The left hand of a toy robot is a closed fist in two halves, front and back, and this job is the back half. The child can turn the fist round endlessly under the forearm.

Datum is the wrist point on the forearm's axis, at the forearm's lower end; the seam plane contains that axis. The forearm ends in a 2 mm wall with a 7.7 mm hole. The fist hangs in that hole and must not pull out. An O-ring of 1 mm cord in the hole gives the friction.

The hip leaves 18 mm of room round the axis. The fist should reach about 23 mm below the datum, with curled fingers and thumb that a child can recognise. Design for 20 N across its tip. The front half brings the lip of the seam and the screw's pilot hole; the screw is 2.2 mm. We need 100,000 a year.

The fingers decide the process: rounded, stepped shapes in a solid colour, which injection-moulded ABS gives in one shot without paint.

Half of a 7.5 mm peg rises through the forearm's hole, and a 10 mm flange above the wall keeps it in. A groove 0.7 mm deep holds the O-ring. It leaves a neck of 6.1 mm, the weakest place: 20 N × 24 mm gives 22 MPa if both halves act as one round bar. If they slide on each other it can double, so this needs a pull test.

Two fingers lie on this half, stepped in height, with the thumb over them. As solid bars of 5 to 6 mm they would sink, so narrow blades hollow fingers and thumb from the seam, where the front half covers the openings. The palm is a 2 mm shell. One screw in a sunk well closes the fist, and a rebate takes the front half's lip.

The model, in build123d:

```python
"""Left fist back."""

import math
from functools import cache
from build123d import *

SIDE_A, SIDE_B = 0, 1  # front and back
WALL = 2
DEEP = 34  # deeper than any shell
DRAFT, PIN_DRAFT = 0.7, 0.55  # degrees, on ribs and on slender pins and holes
LEAN = 2.5  # degrees, on the skin at the seam
RIDGE = 0.4  # how far a character line stands out
LIP_IN, LIP_OUT, LIP_HIGH, LIP_PLAY = 1.05, 1.97, 1, 0.1  # the stepped seam
RING_GROOVE_W = 1.32
RING_GROOVE_DEEP = 0.7
PILOT_D, CLEAR_D, WELL_D, BOSS_D, WELL_BOSS_D, WELL_FLOOR = 1.85, 2.4, 4.8, 4.2, 7.2, 1.6
WRIST_PEG_R, WRIST_FLANGE_R = 3.75, 5
FIST_SCREW = (5, -8.5)
THUMB_ROOT, THUMB_TIP, THUMB_W = (1.8, -7.8), (-10, -6.6), 6.4
FINGER, FINGER_W, FINGER_PITCH = [(4, -18.3), (-0.3, -19.5), (-9.8, -15.4), (-10, -9)], 5.6, 4.7
PALM = [  # from the wrist
    (-21.3, 2, 7, 4.5, 6.5, 6.5, 3, 3),
    (-19, 0.8, 9.5, 5, 9.6, 9.6, 3.5, 3.5),
    (-14, 0.3, 11, 5, 10.4, 10.4, 4, 3.5),
    (-9, -2.6, 12, 4, 10.7, 10.7, 4, 3.5),
    (-4.5, -5, 12, 3, 10.4, 10.4, 4, 3.5),
    (-1.7, -5.2, 11.4, 3, 9.5, 9.5, 3.5, 3.5),
    (-0.3, -4.5, 10, 3, 7.6, 7.6, 3, 3),
]


def handles(values, steps):
    """Bezier handles of the curve that passes through the values and never overshoots them, four for each step."""
    rates = [(b - a) / h for a, b, h in zip(values, values[1:], steps)]
    inner = [3 * (g + h) / ((g + 2 * h) / p + (2 * g + h) / q) if p * q > 1e-12 else 0 for p, q, g, h in zip(rates, rates[1:], steps, steps[1:])]
    slopes = [(3 * rates[0] - inner[0]) / 2, *inner, (3 * rates[-1] - inner[-1]) / 2]
    return [(a, a + p * h / 3, b - q * h / 3, b) for a, b, p, q, h in zip(values, values[1:], slopes, slopes[1:], steps)]


def row_steps(rows):
    return [math.hypot(b[0] - a[0], max(abs(b[i] - a[i]) for i in (1, 2, 4, 5))) for a, b in zip(rows, rows[1:])]


def inset_rows(rows, inset):
    """The rows of the surface that lies so far under the skin."""
    steps, way, first, last = row_steps(rows), math.copysign(1, inset), rows[0][0], rows[-1][0]
    spans = zip(*[handles(column, steps) for column in zip(*rows)])
    fine = [[a * (1 - t) ** 3 + 3 * t * (1 - t) * (b * (1 - t) + c * t) + d * t ** 3 for a, b, c, d in span] for span in spans for t in (k / 60 for k in range(61))]
    out = []
    for row in rows:
        at = row[0] + inset * (first + last - 2 * row[0]) / (last - first)
        ball = [(r, math.sqrt(max(inset ** 2 - (r[0] - at) ** 2, 0))) for r in fine if abs(r[0] - at) <= abs(inset) + 1e-6]
        low, high, a, b = (sign * max(sign * r[i] + reach for r, reach in ball) for i, sign in ((1, way), (2, -way), (4, -way), (5, -way)))
        crest = low + (high - low) * (row[3] - row[1]) / (row[2] - row[1])
        out.append([at, min(low, crest - 0.5), max(high, crest + 0.5), crest, max(a, 0.8), max(b, 0.8), *row[6:]])
    return out


def section(row, side, ridge):
    """Bezier points (across, depth) of an arch that stands on the seam; a character line breaks it where ridge, from 0 to 2, says."""
    crest, depth, arcs = row[3], row[4 + side], []
    for foot, fullness in ((row[1], row[6]), (row[2], row[7])):
        k = (8 * 2 ** (-1 / fullness) - 4) / 3
        lean = math.copysign(min(math.tan(math.radians(LEAN)) * k * depth, abs(crest - foot) / 3), crest - foot)
        arcs.append([Vector(foot, 0), Vector(foot + lean, k * depth), Vector(crest + k * (foot + lean - crest), depth), Vector(crest, depth)])
    arcs[1].reverse()
    if ridge:
        levels, t = [arcs[int(ridge)]], ridge % 1
        for _ in range(3):
            levels.append([a + (b - a) * t for a, b in zip(levels[-1], levels[-1][1:])])
        levels[3][0] += Vector(0, 0, RIDGE).cross((levels[2][1] - levels[2][0]).normalized())
        arcs[int(ridge):int(ridge) + 1] = [level[0] for level in levels], [level[-1] for level in levels[::-1]]
    return [arcs[0][0], *[p for arc in arcs for p in arc[1:]]]


def hull(rows, side, inset=0, ridge=0, along="Y"):
    """One side of a skin as a solid, lofted smoothly through the arches of its rows."""
    first, last, steps, net = rows[0][0], rows[-1][0], row_steps(rows), []
    for row in inset_rows(rows, inset) if inset else rows:
        tilt = math.tan(math.radians(1)) * (first + last - 2 * row[0]) / (last - first)  # draft on the flat ends
        net.append([(p.X, row[0] + tilt * p.Y, p.Y) if along == "Y" else (row[0] + tilt * p.Y, p.X, p.Y) for p in section(row, side, ridge)])
    rails = [[list(zip(*span)) for span in zip(*[handles(axis, steps) for axis in zip(*points)])] for points in zip(*net)]
    faces = [Face.make_bezier_surface([rail[k] for rail in rails[i:i + 4]]) for i in range(0, len(rails) - 1, 3) for k in range(len(steps))]
    ends = [Edge.make_line(points[0], points[-1]) for points in (net[0], net[-1])]
    faces += [Face(Wire([end, *[Edge.make_bezier(*points[i:i + 4]) for i in range(0, len(points) - 1, 3)]])) for end, points in zip(ends, (net[0], net[-1]))]
    faces.append(Face(Wire([*ends, *[Edge.make_bezier(*span) for span in rails[0] + rails[-1]]])))
    return Solid(Shell(faces))


def cone(at, d, z0, z1, draft=DRAFT):
    """A round boss or hole, d across at z0, that widens by its draft toward z1."""
    plane, long = Plane((*at, z0), x_dir=(0.6, 0.8, 0), z_dir=(0, 0, z1 - z0)), abs(z1 - z0)
    if not draft:
        return Solid.make_cylinder(d / 2, long, plane)
    return Solid.make_cone(d / 2, d / 2 + long * math.tan(math.radians(draft)), long, plane)


def square(x0, x1, y0, y1):
    return [(x0, y0), (x1, y0), (x1, y1), (x0, y1)]


def turned(profile, at=(0, 0), tilt=0, arc=180):
    """A profile (radius, height) turned about an axis that lies in the seam, tilted from Y."""
    with BuildPart() as half:
        with BuildSketch():
            Polygon((0, profile[0][1]), *profile, (0, profile[-1][1]), align=None)
        revolve(axis=Axis((0, 0, 0), (0, -1, 0)), revolution_arc=arc)
    return half.part.moved(Location(at, tilt))


def ring_groove(peg, at):
    """The stretch of a peg's profile, from below, in which its O-ring lies."""
    root, half = peg - RING_GROOVE_DEEP, RING_GROOVE_W / 2
    return [(peg, at - half - 0.06), (root, at - half), (root, at + half), (peg, at + half + 0.06)]


def seam(skin, side, inset):
    """The outline of a skin in the seam's plane, so far in from its outside."""
    faces = [Face(face.outer_wire()) for body in skin(side, inset) for face in body.faces().filter_by(Plane.XY).filter_by_position(Axis.Z, -0.01, 0.01)]
    return Sketch() + [face if face.normal_at().Z > 0 else -face for face in faces]


def seam_step(skin, side, gaps=()):
    """The tongue on side A, or the rebate that takes it in side B; both stop at the gaps (x0, x1, y0, y1)."""
    outer, inner, short = (LIP_IN, LIP_OUT, 0.4) if side == SIDE_A else (LIP_IN - LIP_PLAY, WALL + 0.4, 0)
    ring = seam(skin, side, outer) - seam(skin, side, inner)
    for x0, x1, y0, y1 in gaps:
        ring -= Face(Wire.make_polygon(square(x0 - short, x1 + short, y0 - short, y1 + short)))
    if side == SIDE_A:
        return [Solid.extrude(face, (0, 0, -LIP_HIGH)) for face in ring.faces()], Mode.ADD
    return [Solid.extrude(face.moved(Pos(0, 0, -1)), (0, 0, 1 + LIP_HIGH + 2 * LIP_PLAY)) for face in ring.faces()], Mode.SUBTRACT


def pilot(at, z0, z1):
    """The hole that a screw cuts its thread in, from its mouth at z0."""
    return cone(at, PILOT_D, z0, z1, -PIN_DRAFT)


def boss(at, z0=0):
    """A screw boss, cored to the wall, but no deeper than nine diameters of the hole."""
    return cone(at, BOSS_D, z0, DEEP, PIN_DRAFT) - pilot(at, z0, z0 + 9 * PILOT_D)


def screw_bosses(places, side):
    return [cone(at, WELL_BOSS_D, 0, DEEP) if side == SIDE_B else boss(at) for at in places]


def well(at, z0=0):
    """The well that a screw's head goes down, with the hole through its floor."""
    return cone(at, WELL_D, z0 + WELL_FLOOR, DEEP) + cone(at, CLEAR_D, z0, z0 + WELL_FLOOR, 0)


@cache
def palm_skin(side, inset):
    return [hull(PALM, side, inset)]


def phalanx(a, b, wide, high, edge):
    """One joint of a finger: a drafted bar with a rounded back."""
    with BuildPart() as bar:
        with BuildSketch():
            SlotCenterPoint(((a[0] + b[0]) / 2, (a[1] + b[1]) / 2), b, wide)
        extrude(amount=high, taper=1)
        if edge:
            fillet(bar.faces().sort_by(Axis.Z)[-1].edges(), edge)
    return bar.part


def finger_cores():
    """Blades that hollow the fingers and the thumb from the seam."""
    return [phalanx(FINGER[1], FINGER[2], 1.9, 2 * FINGER_PITCH - 2.4, 0), phalanx((THUMB_ROOT[0] - 2.4, THUMB_ROOT[1] + 0.2), THUMB_TIP, 2.4, 2 * FINGER_PITCH - 2.4, 0),
            cone((FINGER[2][0] - 0.1, FINGER[2][1] + 3.8), 1.8, 0, 2 * FINGER_PITCH - 3, -1)]


def fist_half(side):
    thumb_high, flange = (11.6, 9)[side], WALL + 0.2
    with BuildPart() as half:
        add(palm_skin(side, 0))
        for k, (a, b) in enumerate(zip(FINGER, FINGER[1:])):
            wide = FINGER_W - 0.2 * k
            add(phalanx(a, b, wide + 0.9, FINGER_PITCH + 0.3 - 0.1 * k, 1.2))  # middle or ring finger; they step
            add(phalanx(a, b, wide - 0.3, 2 * FINGER_PITCH - 0.2 * k, 1.7))  # index or little finger
        add(phalanx(THUMB_ROOT, THUMB_TIP, THUMB_W, thumb_high, 2.2))
        for at in FINGER[1:3]:  # knuckles
            add(cone(at, 3.4, 2 * FINGER_PITCH + 0.5, FINGER_PITCH + 3, 17))
        add(cone(THUMB_ROOT, 9.6, thumb_high - 2, 0, 1))  # the ball of the thumb
        if side == SIDE_A:
            add(cone(THUMB_ROOT, 8.2, thumb_high - 0.2, thumb_high - 2, 20))
            add(cone(THUMB_ROOT, 6, thumb_high + 0.6, thumb_high - 0.5, 40))
        add(turned([(WRIST_PEG_R, -1), *ring_groove(WRIST_PEG_R, WALL / 2), (WRIST_PEG_R, flange), (WRIST_FLANGE_R, flange + 0.1), (WRIST_FLANGE_R, flange + 1.6),
                    (1, flange + 1.8)]))
        with BuildPart(mode=Mode.SUBTRACT):
            add(palm_skin(side, WALL))
            add(screw_bosses([FIST_SCREW], side), mode=Mode.SUBTRACT)
        lip, mode = seam_step(palm_skin, side, [(-8, 2, -13, -4)])
        add(lip, mode=mode)
        add(finger_cores(), mode=Mode.SUBTRACT)
        if side == SIDE_B:
            add(well(FIST_SCREW), mode=Mode.SUBTRACT)
    return half.part


@cache
def make_right_fist_back():
    return fist_half(SIDE_B)


shape = make_right_fist_back()

with BuildPart() as other_hand:
    mirror(shape, about=Plane.YZ)

result = other_hand.part
```
